- Carries a safety valve on the roof of a vacuum chamber and connects it to the inside.
- Roof, from outside in: 5 sheet, 10 of cooling water, 8 wall, all 304L. Both sheets are bored to suit. Water must reach neither the chamber nor the room.
- Valve: 380 g, male G1/2 thread 14 long, bore 12, hexagon 30. It seals on a bonded washer, 21.5 inside and 2.5 thick.
- Stiffening ribs 40 high stand about 100 away on all sides.
- The valve is 135 tall, and its top may stand 300 above the roof.
- Sees high vacuum, or inert gas at 5 kPa when the valve opens.
- One for each oven, 25 a year.

A single tube through both sheets keeps water, vacuum and room apart with one weld at each sheet. The stem is 304L, like the roof, and reaches 23 down, so it ends flush with the chamber's inside.

The bore is 16. Its area of 201 mm² is well over the valve's 113 mm², so the stem doesn't choke the valve. At the top the bore opens into a G1/2 thread 16 deep. The valve's 14 shank, less the 2.5 washer, enters 11.5 and can't bottom.

With 28 outside, 3.5 of wall is left round the thread, and the flat top seats the washer. The top stands 130 above the roof, so a spanner turns freely over the 40 ribs and the valve ends at 267.5.

I turn it from thick tube, facing and threading the top in one chucking so that the washer sits square.

CAD program (CadQuery, mm):

```python
"""Relief stem."""

import math
import cadquery as cq

EDGE, DRILL_POINT = 0.5, math.tan(math.radians(20)) / 2  # a broken edge; the height of a 140 degree point, in diameters
G12 = (20.96, 1.814)
JACKET_T = 5
WATER_GAP = 10
WALL_T = 8
DOUBLE_T = JACKET_T + WATER_GAP + WALL_T
RELIEF_STEM = (1255, -100, 28, 130)
RELIEF_BORE = 16
STEM_THREAD = 16


def core_size(size):
    d, pitch = size
    return round(d - pitch, 1)


def socket(size, mouth, floor, bore=0, beyond=3, point=DRILL_POINT):
    """The profile of a tapped hole from its mouth inward: the thread, and the core hole that runs on for some pitches."""
    (d, pitch), core, way = size, core_size(size), math.copysign(1, floor - mouth)
    bottom = floor + way * beyond * pitch
    return [(d, mouth), (d, floor), (core, floor), (core, bottom), (bore, bottom + way * (core - bore) * point)]


def socket_stem(d, height, size, bore):
    profile = [
        (bore, -DOUBLE_T),
        (d, -DOUBLE_T),
        (d, height - EDGE),
        (d - 2 * EDGE, height),
        *socket(size, height, height - STEM_THREAD, bore),
    ]
    return (
        cq.Workplane("XZ")
        .polyline([(diameter / 2, z) for diameter, z in profile])
        .close()
        .revolve(360, (0, 0, 0), (0, 1, 0))
    )


result = socket_stem(*RELIEF_STEM[2:], G12, RELIEF_BORE)
```
